A zoom camera is held only at its back, on a thin bracket inside a steel tube, and its picture shakes when the vehicle is knocked. Steady its front. Measure forward from the front face of the camera's body. The lens barrel is 42 mm across and 28 mm long. The tube's bore is 84 mm from 14 mm onward and wider behind that; a glass window closes it at 31 mm. The camera goes in from the tube's rear, through bores of 84 mm or more, and your part goes with it. There should be nothing to tighten, since nobody can reach in. Camera and lens weigh 260 g. Inside it is dry, and up to 40 K warmer than at assembly. 20 a year.

The part bridges a 42 mm barrel and an 84 mm bore, and has to slide on both without marking them. Acetal does that, and at 20 a year it is simply turned from bar.

A sleeve of 42.2 mm bore and 50 mm outside runs along the barrel. A flange 6 mm thick and 83.5 mm across stands at its front, 24 mm along, where the tube's bore is narrow. A full-width cylinder would only add weight.

The flange has 0.5 mm of play. Warmed by 40 K, acetal grows about 0.3 mm more than the steel round it, so it stays free.

Its length of 30 mm does the fastening: between camera body and glass there are 31 mm, so it can't wander off. The flange's front edge has a 1.5 mm chamfer to find the bore, and the sleeve's front mouth is opened by 2 mm.

CAD program (OpenSCAD, mm):

```openscad
// Lens steady.

$fn = 180;

CAMERA_BORE = 84;

// turned outlines with their chamfers drawn in: [diameter, z]
// steadies the zoom lens in its tube
STEADY_OUT = [
    [50 - 2 * 0.5, 0],
    [50, 0.5],
    [50, 24],
    [CAMERA_BORE - 0.5 - 2 * 0.7, 24],
    [CAMERA_BORE - 0.5, 24 + 0.7],
    [CAMERA_BORE - 0.5, 30 - 1.5],
    [CAMERA_BORE - 0.5 - 2 * 1.5, 30]
];
STEADY_IN = [
    [42.2 + 2 * 0.7, 0],
    [42.2, 0.7],
    [42.2, 30 - 2],
    [42.2 + 2 * 2, 30]
];

// The half section of a turned piece, to be revolved about Z.
module half_section(out, bore) {
    polygon([
        for (p = out) [p[0] / 2, p[1]],
        for (i = [len(bore) - 1 : -1 : 0]) [bore[i][0] / 2, bore[i][1]]
    ]);
}

module turned(out, bore) {
    rotate_extrude() half_section(out, bore);
}

turned(STEADY_OUT, STEADY_IN);
```
